Whoever changes a worn tube in a bench pump has to open its plastic head by hand, so the two stainless M4 studs that hold it together need fasteners that fingers alone can tighten and undo. Each stud passes through an ear 10 mm across and stands 36 mm out of the head's flat outer face; fingers give about 0.3 N m, which pulls the stud with roughly 0.3 / (0.2 x 0.004) = 375 N. Buffers and stains with some ethanol may drip on them, and the yearly need is 1,000.

This is a nut for bare fingers, used on a stainless stud in a wet place. I turn it from polycarbonate bar. It is tough enough to be tapped directly, does not rust and cannot seize on the stud as a stainless nut can. Ethanol may craze it, so drips should be rinsed off.

The M4 thread runs right through, because the stud is longer than the nut. At 15 mm long it has plenty of thread for plastic: counting only half of it as bearing, 375 N / (π x 4 x 15 x 0.5) = 4 MPa in shear.

The outside is 11 mm, enough to cover the ear. Six flutes, 0.9 mm deep, give wet fingers a grip and leave 2.6 mm of wall outside the thread. They run only along the outer 9 mm. The 6 mm next to the head stays round, so the seating face is a full ring. Both ends have 0.5 mm chamfers.

CAD program (build123d, mm):

```python
"""Thumb nut."""

from build123d import *

EDGE = 0.5
THUMB_NUT = (11, 15)
FLUTES, FLUTE, FLUTE_R, FLUTE_LONG = 6, 4.763, 7, 9
UP, DOWN = (Align.CENTER, Align.CENTER, Align.MIN), (Align.CENTER, Align.CENTER, Align.MAX)
CUT = Mode.SUBTRACT


def rims(part, *levels):
    """The round edges of a turned piece that lie lowest (0) or highest (-1)."""
    return [edge for level in levels for edge in part.edges().filter_by(GeomType.CIRCLE).group_by(Axis.Z)[level]]


def sleeve(outside, bore, length, edge=0):
    with BuildPart() as part:
        Cylinder(outside / 2, length, align=UP)
        if edge:
            chamfer(rims(part, 0, -1), edge)
        Hole(bore / 2)
    return part.part


with BuildPart() as nut:
    add(sleeve(THUMB_NUT[0], 4, THUMB_NUT[1], EDGE))
    with Locations((0, 0, THUMB_NUT[1])), PolarLocations(FLUTE_R, FLUTES):
        Cylinder(FLUTE / 2, FLUTE_LONG, align=DOWN, mode=CUT)

result = nut.part
```
